The winding of a 400 V spindle motor must never touch the earthed steel core it lies in. Design the insulation for one slot. Seen from the motor's axis, the slot runs from 26 to 34.5 mm out, is 4.8 wide at the inner end and 7.1 at the outer, and opens to the bore through a mouth 1.6 wide. The core is 70 long. Each slot takes 44 enamelled wires of 0.75 mm, laid in through the mouth one after another, and they should fill no more than half of the space left. Where they turn over at both ends, they must stay 2 mm off the core. The winding may reach 130 °C and is set in resin afterwards. With 24 slots in each motor we use 7,200 a year, and there is no money for moulds or big press tools.

A sheet folded to the shape of the slot insulates all four sides in one piece. Aramid paper suits it: it stands 130 °C, takes a crease and bonds to the resin. Blanks are cut with a steel-rule die, which costs little, and creased hot.

The paper is 0.4 mm thick. A 400 V supply peaks at 566 V, and an inverter's pulses can double that at the motor. The paper then sees 1,132 / 0.4 = 2.8 kV per millimetre, a small part of what aramid withstands. It leaves 40 mm² in the slot for 19 mm² of copper, just under half.

The liner is 74 mm long and stands out 2 mm at each end, which holds the turns off the core's edges. Its corners are bent to 0.4 mm inside, so that the paper is not cut by its own fold.

On the bore side two lips stay open while the wires go in and are then folded shut. They leave a slit of 0.2 mm, too narrow for a 0.75 mm wire to slip back into the mouth.

The part in FreeCAD (millimetres):

```python
"""Slot liner. Its lips are folded shut once the wires are in."""

import math

import FreeCAD as App
import Part
from FreeCAD import Vector

CORE_H = 70
SLOTS = 24
SLOT_IN = 26
SLOT_OUT = 34.5
TOOTH = 2
SLOT_LINER, LIP_GAP, END_TURNS_GAP = 0.4, 0.2, 2  # the liners stand out at both ends, and keep the end turns off the core
SLOT_L = CORE_H + 2 * END_TURNS_GAP


def slot_corners(liner=0):
    angle = math.radians(180 / SLOTS)
    slope, low, high = math.tan(angle), SLOT_IN + liner, SLOT_OUT - liner
    side_liner = liner / math.cos(angle)  # the liner's thickness, measured along y
    return [
        Vector(r, side * (r * slope - TOOTH / 2 - side_liner), -END_TURNS_GAP)
        for r, side in ((low, -1), (high, -1), (high, 1), (low, 1))
    ]


def rounded_prism(corners, radius):
    face = Part.Face(Part.makePolygon(corners + corners[:1]))
    prism = face.extrude(Vector(0, 0, SLOT_L))
    upright = [e for e in prism.Edges if e.BoundBox.ZLength > SLOT_L / 2]
    return prism.makeFillet(radius, upright)


wall = rounded_prism(slot_corners(), 2 * SLOT_LINER)
inside = rounded_prism(slot_corners(SLOT_LINER), SLOT_LINER)
gap = Part.makeBox(
    4 * SLOT_LINER, LIP_GAP, SLOT_L,
    Vector(SLOT_IN - 2 * SLOT_LINER, -LIP_GAP / 2, -END_TURNS_GAP),
)

result = wall.cut(inside).cut(gap)
Part.show(result)
```
